- Holds a wire bundle still above a robot joint's circuit board, so that the joint's twist, a full turn each way, never reaches the plug.
- Datum: the joint's axis on the board's upper face.
- The bundle is 3.6 mm thick, rises on the axis and is held by a small cable tie.
- Fixing points: two M3 standoffs, 5 mm across flats, at 33 mm radius, at 60° and 180°. Their preload must not relax.
- Turning below: a ring 24 mm across up to z 4.9, with an 11 mm lip up to z 6.4.
- In the way: a solenoid, 10 mm across, at 18 mm radius and 120°. Its knob must stay free to be pulled.
- The joint's cap begins at z 17.8, but its bosses, 9.2 mm across, come down onto the two standoffs at z 10.
- 40 a year.

The bundle is on the axis, the fixings are at the rim, and a solenoid stands between them. Two arms therefore run from a small hub at 120° to the two standoffs and pass on either side of the solenoid, about 4.5 mm clear. Such a spider is easy to print in PA12 powder and awkward to make otherwise.

The arms are 3 mm wide and 2 mm thick. They rise beside the feet and cross at z 8 to 10, well above the turning ring. The hub's bar starts at z 7.7, 1.3 mm over the lip. Its end face touches the bundle, 1.8 mm from the axis, and an eye of 1.4 × 2.8 mm behind 1.6 mm of material takes the tie. Bar and eye are centred 1 mm above the middle of the arms. Level with them, the bar would clear the turning lip by only 0.3 mm and might rub, since a print in PA12 powder can be 0.3 mm out by itself.

Nylon creeps under a screw. The feet, 7.4 mm across and 2 mm thick, therefore have 5.1 mm holes for steel sleeves, which carry the standoffs' preload. The sleeves are glued in and so hold the feet: the standoffs themselves reach past the holes only at their corners, by 0.3 mm.

The part in CadQuery (millimetres):

```python
"""Shoulder wire guide."""

import math
import cadquery as cq

GUIDE_T, GUIDE_W, GUIDE_RISER, GUIDE_FOOT_D = 2, 3, 4.2, 7.4  # the bus is tied to a wire guide and a clip at the two sides of a joint
FOOT_SLEEVE_D, TIE_BAR, TIE_EYE = 5, 1.6, (1.4, 2.8)  # steel sleeves in their feet take the standoffs' preload
TIE_BAR_LIFT = 1  # the guide's bar is centred this far above the middle of its arms, to clear the turning lip
PIN_ANGLE = 120
HEAVY_BUS_D = 3.6
HIGH_POST = 10
GEAR_OD = 70

support_r = GEAR_OD / 2 + 1
post_pcd = 2 * support_r - 6
guide_hub = HEAVY_BUS_D / 2 + TIE_BAR + TIE_EYE[0] + GUIDE_W / 2


def circle_of(pcd, count, start=0):
    return [(pcd / 2 * math.cos(a), pcd / 2 * math.sin(a)) for a in (math.radians(start + 360 * k / count) for k in range(count))]


posts = circle_of(post_pcd, 3, 60)[:2]


def guide_arm(post):
    """Each arm of a wire guide runs from the hub, behind the tie, to a standoff."""
    hub = cq.Vector(*circle_of(2 * guide_hub, 1, PIN_ANGLE)[0])
    way = cq.Vector(*post) - hub
    length = way.Length
    outer, inner = length - GUIDE_RISER, length - GUIDE_RISER - GUIDE_T
    high = HIGH_POST - GUIDE_T
    return (
        cq.Workplane(cq.Plane(origin=hub, xDir=way, normal=cq.Vector(way.y, -way.x, 0)))
        .moveTo(length, 0)
        .lineTo(length, GUIDE_T)
        .lineTo(outer, GUIDE_T)
        .lineTo(outer, HIGH_POST - 2)
        .tangentArcPoint((outer - 2, HIGH_POST), relative=False)
        .lineTo(0, HIGH_POST)
        .lineTo(0, high)
        .lineTo(inner - 1, high)
        .tangentArcPoint((inner, high - 1), relative=False)
        .lineTo(inner, 0)
        .close()
        .extrude(GUIDE_W / 2, both=True)
    )


def make_wire_guide():
    """It stands on the board under two standoffs. A cable tie clamps the bus to its bar, on the axis, so that no twist reaches the plug."""
    high, face = HIGH_POST - GUIDE_T, HEAVY_BUS_D / 2
    guide = cq.Workplane("XY").pushPoints(posts).circle(GUIDE_FOOT_D / 2).extrude(GUIDE_T)
    for post in posts:
        guide = guide.union(guide_arm(post))

    tie_z = high + GUIDE_T / 2 + TIE_BAR_LIFT
    bar = (
        cq.Workplane("XY")
        .box(guide_hub + GUIDE_W / 2 - face, GUIDE_W, TIE_EYE[1] + 1.8, centered=(False, True, True))
        .translate((face, 0, tie_z))
        .rotate((0, 0, 0), (0, 0, 1), PIN_ANGLE)
    )
    eye = (
        cq.Workplane("XY")
        .box(TIE_EYE[0], 2 * GUIDE_W, TIE_EYE[1], centered=(False, True, True))
        .translate((face + TIE_BAR, 0, tie_z))
        .rotate((0, 0, 0), (0, 0, 1), PIN_ANGLE)
    )
    sleeves = cq.Workplane("XY").pushPoints(posts).circle((FOOT_SLEEVE_D + 0.1) / 2).extrude(2 * HIGH_POST, both=True)
    return guide.union(bar).cut(eye).cut(sleeves)


result = make_wire_guide()
```
